The driven end of a roller brush needs a shaft. It joins the roller's aluminium tube to a chain sprocket through one bearing. All distances run outward from the tube's end, in mm.

The tube is 36 × 2, reamed to 32, with a cross hole for an M5 bolt 8 inside its end. The bearing is a 6902, 15 × 28 × 7, with its inner face at 9.5; its inner ring is 19.2 across outside and turns with the shaft. The sprocket has a 15 mm bore and a 5 mm keyway. Its chain runs at 31.5, and its hub ends at about 54.

Peak torque is 10 N·m at 250 rpm, with 437 N of chain pull. Water and dust reach it all day. Volume: 400 a year.

A wet journal under a chain calls for stainless; this is 303, turned in two chuckings, with keyway and cross hole added after.

The plug is 31.96 across and 50 long. With 0.04 of play over that length it keeps tube and journal in line. Its inner 34 mm is bored to 25 to save weight, but the cross hole lies in solid metal. The bolt carries 10 N·m / 32 mm = 312 N on each side.

A 40 mm collar, 4 thick, stops the tube. A 19 mm step then sets the bearing by its inner ring alone. The journal is 15.01 under the bearing, a light press, and 14.98 beyond it, so the sprocket slides on.

The chain pulls 18.5 from the bearing's middle: 437 N × 18.5 = 8.1 N·m, which is 24 MPa in a 15 mm shaft. The keyway is 20 long and 3 deep.

CAD program (build123d, mm):

```python
"""Drive stub. Plugs the roller's tube and drives it by a cross bolt.

It stands on z = 0, the plug's inner end, and z points outward; the tube's end is at z = 50.
Names that end in _X are places along the roller from its middle, where the tube's end is at 595.
"""

import math
from build123d import *

LEAD_IN = 0.5
BEARING = {6004: (20, 42, 12, 27), 6001: (12, 28, 8, 17.1), 6902: (15, 28, 7, 19.2)}
GRIP_JOURNAL = 0.01  # k5 to m5, under an inner ring that turns
SLIP = 0.02  # off a journal that a ring slides on
KEYWAY = {5: (3, 2.3), 6: (3.5, 2.8)}
HEAD_X = 605  # inner face of the arm that holds the bearing
TUBE_BORE = 32
TUBE_X = 595
CROSS_BOLT_X = 587
CROSS_HOLE = 5.3
PLUG_L, PLUG_PLAY = 50, 0.04
STUB_X = TUBE_X - PLUG_L
ARM_T = 8
ARM_SEAT = 6.5
ARM_X = HEAD_X + ARM_T
SHORT_KEY = 20
SPROCKET_KEY_X = 634
SHAFT_END_X = 648
X = Vector(1, 0, 0)
Z = Vector(0, 0, 1)
UP = (Align.CENTER, Align.CENTER, Align.MIN)


def facing(point, way, across=None):
    """The place whose z axis runs from the point along the way."""
    return Plane(origin=Vector(point), x_dir=across, z_dir=way).location


def outline(corners):
    """A face through corners (x, y), or (x, y, radius) where they are rounded."""
    points, runs = [Vector(c[0], c[1]) for c in corners], []
    for k, corner in enumerate(corners):
        p, radius = points[k], corner[2] if len(corner) > 2 else 0
        back, on = (points[k - 1] - p).normalized(), (points[(k + 1) % len(points)] - p).normalized()
        half = math.radians(back.get_angle(on)) / 2
        reach = radius / math.tan(half)
        runs.append((p + back * reach, p + (back + on).normalized() * (radius / math.sin(half) - radius) if radius else None, p + on * reach))
    edges = []
    for k, (start, middle, end) in enumerate(runs):
        if (start - runs[k - 1][2]).length > 1e-6:
            edges.append(Edge.make_line(runs[k - 1][2], start))
        if middle is not None:
            edges.append(Edge.make_three_point_arc(start, middle, end))
    face = Face(Wire(edges))
    return face if face.normal_at().Z > 0 else -face


def holes(diameter, points, way, depth):
    """Plain holes from the points along the way."""
    with Locations(*[facing(p, way) for p in points]):
        Cylinder(diameter / 2, depth, align=UP, mode=Mode.SUBTRACT)


def steps(runs, start=0.0):
    """(radius, z) points along diameters (diameter, z where it ends)."""
    ends = [start, *(z for _, z in runs)]
    return [(d / 2, z) for (d, end), begin in zip(runs, ends) for z in (begin, end)]


def half_section(outside, inside=None, edge=LEAD_IN):
    """Half of a turned piece, its outer edges chamfered; those beside a face of 0.6 or less stay sharp."""
    ring = steps(outside) + (steps(inside)[::-1] if inside else [(0, outside[-1][1]), (0, 0)])
    points = []
    for k, (r, z) in enumerate(ring):
        p = Vector(r, z)
        back, on = Vector(*ring[k - 1]) - p, Vector(*ring[(k + 1) % len(ring)]) - p
        if r and back.cross(on).Z < 0 and min(back.length, on.length) > 1.2 * edge:
            points += [p + back.normalized() * edge, p + on.normalized() * edge]
        else:
            points.append(p)
    return [(p.X, p.Y) for p in points]


def turned(section):
    with BuildPart() as part:
        revolve(Plane.XZ * outline(section), axis=Axis.Z)
    return part.part


def keyway(size, length, diameter, z):
    """A closed keyway on the +x side of a shaft along z."""
    with BuildPart() as slot:
        with BuildSketch(Plane(origin=(diameter / 2 - KEYWAY[size][0], 0, z), x_dir=Z, z_dir=X)):
            SlotOverall(length, size)
        extrude(amount=size)
    return slot.part


def measured(start, runs):
    """Diameters and their ends, from places along the roller to the piece's own z."""
    return [(d, end - start) for d, end in runs]


BRUSH_BEARING_X = HEAD_X + ARM_SEAT - BEARING[6902][2]
STUB_BORE = (25, 34)
STUB = [(TUBE_BORE - PLUG_PLAY, TUBE_X), (40, TUBE_X + 4)]
DRIVE_STUB = (measured(STUB_X, [*STUB, (19, BRUSH_BEARING_X), (15 + GRIP_JOURNAL, ARM_X - 1), (15 - SLIP, SHAFT_END_X)]),)


def stub(runs):
    with BuildPart() as part:
        add(turned(half_section(*runs)))
        holes(STUB_BORE[0], [(0, 0, 0)], Z, STUB_BORE[1])
        holes(CROSS_HOLE, [(-TUBE_BORE / 2, 0, CROSS_BOLT_X - STUB_X)], X, TUBE_BORE)
    return part.part


with BuildPart() as part:
    add(stub(DRIVE_STUB))
    add(keyway(5, SHORT_KEY, 15, SPROCKET_KEY_X - STUB_X), mode=Mode.SUBTRACT)

result = part.part
```
